This part forms the outer side of a conveyor lane and keeps the chain's wheels in line. With x from mid-lane and z from the roller axes, it takes twelve M8 axles at 85.725 mm pitch; M8 idlers at (±49, −52.9) and (±428.6, −16.1), and one at x 0 adjustable from z −7 to 23; a motor bracket on M6 at (±128, −62); chain guides on M5 at x ±123, ±208, ±294 and ±380, z 32.7; a box guide on M5 at x ±490 and over the ten inner rollers, z 46; and sensors at x 0 and ±272, z 50, each on two M3 screws 24 mm apart, with its 8 mm plug through the rail. The leads of the sensors and of a stop button pass through a grommet in a 20 mm hole at (−158, −53.5). Four 38.1 mm beams meet it at x ±200 and ±440, z −62, and ribs back it beside them. A cover is screwed up from below at x 0 and ±300, 45 mm outside, adjustable by 1 mm. Chain pull reaches 750 N; boxes push outward with 630 N. 240 a year.

The chain runs true only if its wheels share one plane and keep their spacing. So all of them hang on one sheet, and one laser cut places every hole, free of the welding errors of the frame around it.

The sheet is 3.04 mm S235, 1,004 mm long. The ribs at the beams take the outward push, so the plate need not be thicker. Axles and idlers get 8.2 mm holes and the chain guides 5.2 mm, close on their screws because these holes locate them. Bracket, box guide and sensors have ordinary clearance. The adjustable idler has an upright slot 9 mm wide with 30 mm of travel.

Along the lower edge a flange turns outward 53 mm. It stiffens that edge and gives the cover its seat, with three slots that allow 1 mm each way. The flange is shorter than the plate, 800 mm, and its corners are cut back. The rail is welded to the beams and coated with the frame.

The model, in build123d:

```python
"""Side rail. Here z counts from the floor, so the roller axes lie at z 560; y points outward, and the rail's inner face lies at y 444."""

import math
from build123d import *

T15 = 1.52
T30 = 3.04
CLEAR = {3: 3.4, 4: 4.5, 5: 5.5, 6: 6.6, 8: 9, 10: 11}
SNUG = 0.2  # over the screw, where its hole locates a piece
SIDES = (1, -1)
SEAM = 1
M8_PLUG = 8
DECK_Y = 500
DECK_Z = 478
DECK_TOP = 625
CREASE_X = 340
SENSOR_X = (-272, 0, 272)
SENSOR_Z = 610
SENSOR_BOLTS = 24
RAIL_Y = 444
RAIL_X = 502
RAIL_FLANGE_X = 400
SILL_W = 18
SILL_BOLTS = (-300, 0, 300)
SILL_Y, SILL_SLOT = DECK_Y - T15 - SILL_W / 2, 2
LEAD_HOLE = M8_PLUG + 1
RAIL_DUCT_X = -158
RAIL_DUCT_D = 20
LINK = 9.525
CHAIN_H = 8.2
TEETH = 14
JOCKEY_TEETH = 10
PITCH_R = {teeth: LINK / 2 / math.sin(math.pi / teeth) for teeth in (TEETH, JOCKEY_TEETH)}
SPROCKET_R = PITCH_R[TEETH]
ROLLERS = 12
ROLLER_PITCH = 9 * LINK
ROLLER_Z = 560
ROLLER_X = [(k - (ROLLERS - 1) / 2) * ROLLER_PITCH for k in range(ROLLERS)]
DRIVE_Z = 506.5
SADDLE_Z = (482, 514)
SADDLE_BOLT_X = 128
SADDLE_MID = sum(SADDLE_Z) / 2
RETURN_Z, IDLER_X, JOCKEY_X = 528.5, 49, 5 * ROLLER_PITCH  # the return run passes under the rollers' teeth; the idlers wrap the drive sprocket by 123 degrees
IDLER_Z, JOCKEY_Z = RETURN_Z - SPROCKET_R, RETURN_Z + PITCH_R[JOCKEY_TEETH]
TAKE_UP = (553, 583)
GUIDE = (296, 19.05, 12.7)
GUIDE_X = 3 * ROLLER_PITCH - 6
GUIDE_SCREWS = 4
GUIDE_BOLTS = [(k - (GUIDE_SCREWS - 1) / 2) * ROLLER_PITCH for k in range(GUIDE_SCREWS)]  # one at each roller, where the teeth lift the chain
GUIDE_Z = ROLLER_Z + SPROCKET_R + CHAIN_H / 2 + 0.8 + GUIDE[2] / 2
STANDOFF_X = [-490, *ROLLER_X[1:-1], 490]
STANDOFF_Z = 606


def outline(points, radii=0):
    """A polygon with rounded corners: one radius for all, or one for each."""
    radii = radii if isinstance(radii, (list, tuple)) else [radii] * len(points)
    area = sum(a[0] * b[1] - b[0] * a[1] for a, b in zip(points, [*points[1:], points[0]]))
    with BuildSketch() as s:
        Polygon(*(points if area > 0 else points[::-1]), align=None)
        for p, r in zip(points, radii):
            if r:
                fillet(min(s.vertices(), key=lambda v: math.dist((v.X, v.Y), p)), r)
    return s.sketch


def both_ways(half):
    """A half outline and its mirror image about x = 0."""
    return [*half, *[(-x, y) for x, y in half[::-1]]]


def turns_of(points):
    """The heading toward each point of a line, and the turn there."""
    ways = [math.atan2(b[1] - a[1], b[0] - a[0]) for a, b in zip(points, points[1:])]
    return [ways[0], *ways], [0, *[math.remainder(b - a, math.tau) for a, b in zip(ways, ways[1:])], 0]


def left_of(points, t):
    return [(x - t * math.sin(w + a / 2) / math.cos(a / 2), y + t * math.cos(w + a / 2) / math.cos(a / 2)) for (x, y), w, a in zip(points, *turns_of(points))]


def folded(points, t, r):
    """Section of a bent sheet with inside radius r. One face runs through the points; the sheet lies to its left."""
    turns = turns_of(points)[1]
    near, far = [r + t * (a > 0) if a else 0 for a in turns], [r + t * (a < 0) if a else 0 for a in turns]
    return outline([*points, *left_of(points, t)[::-1]], near + far[::-1])


GUIDE_SPOTS = [(s * GUIDE_X + x, GUIDE_Z) for s in SIDES for x in GUIDE_BOLTS]
STANDOFF_SPOTS = [(x, STANDOFF_Z) for x in STANDOFF_X]

edge, flange, top = DECK_Z + 3 * T30, DECK_Y - T15 - 1.5, DECK_TOP - T15 - SEAM
with BuildPart() as p:
    extrude(Plane.XZ.offset(-RAIL_Y) * outline(both_ways([(RAIL_X, edge), (RAIL_X, top)]), 4), -T30)
    extrude(Plane.YZ * folded([(RAIL_Y, edge + 1), (RAIL_Y, DECK_Z), (flange, DECK_Z)], T30, T30), RAIL_FLANGE_X, both=True)
    for s in SIDES:  # the flange follows the cover's taper
        corner = [(s * (CREASE_X - 5), flange), (s * RAIL_FLANGE_X, flange - 19), (s * RAIL_FLANGE_X, flange)]
        extrude(Plane.XY.offset(DECK_Z) * outline(corner), T30, mode=Mode.SUBTRACT)
    with BuildSketch(Plane.XY.offset(DECK_Z)):  # slots, so that the cover is set with its lip at the box guide
        with Locations(*[(x, SILL_Y) for x in SILL_BOLTS]):
            SlotCenterToCenter(SILL_SLOT, CLEAR[5], rotation=90)
    extrude(amount=T30, mode=Mode.SUBTRACT)
    with BuildSketch(Plane.XZ.offset(-RAIL_Y)):
        for d, spots in ((8 + SNUG, [*[(x, ROLLER_Z) for x in ROLLER_X], *[(s * x, z) for x, z in ((IDLER_X, IDLER_Z), (JOCKEY_X, JOCKEY_Z)) for s in SIDES]]),
                         (CLEAR[6], [(s * SADDLE_BOLT_X, SADDLE_MID) for s in SIDES]), (5 + SNUG, GUIDE_SPOTS), (CLEAR[5], STANDOFF_SPOTS), (RAIL_DUCT_D, [(RAIL_DUCT_X, DRIVE_Z)]),
                         (CLEAR[3], [(x + s * SENSOR_BOLTS / 2, SENSOR_Z) for x in SENSOR_X for s in SIDES]), (LEAD_HOLE, [(x, SENSOR_Z) for x in SENSOR_X])):
            with Locations(*spots):
                Circle(d / 2)
        with Locations((0, sum(TAKE_UP) / 2)):
            SlotCenterToCenter(TAKE_UP[1] - TAKE_UP[0], CLEAR[8], rotation=90)
    extrude(amount=-T30, mode=Mode.SUBTRACT)

result = p.part
```
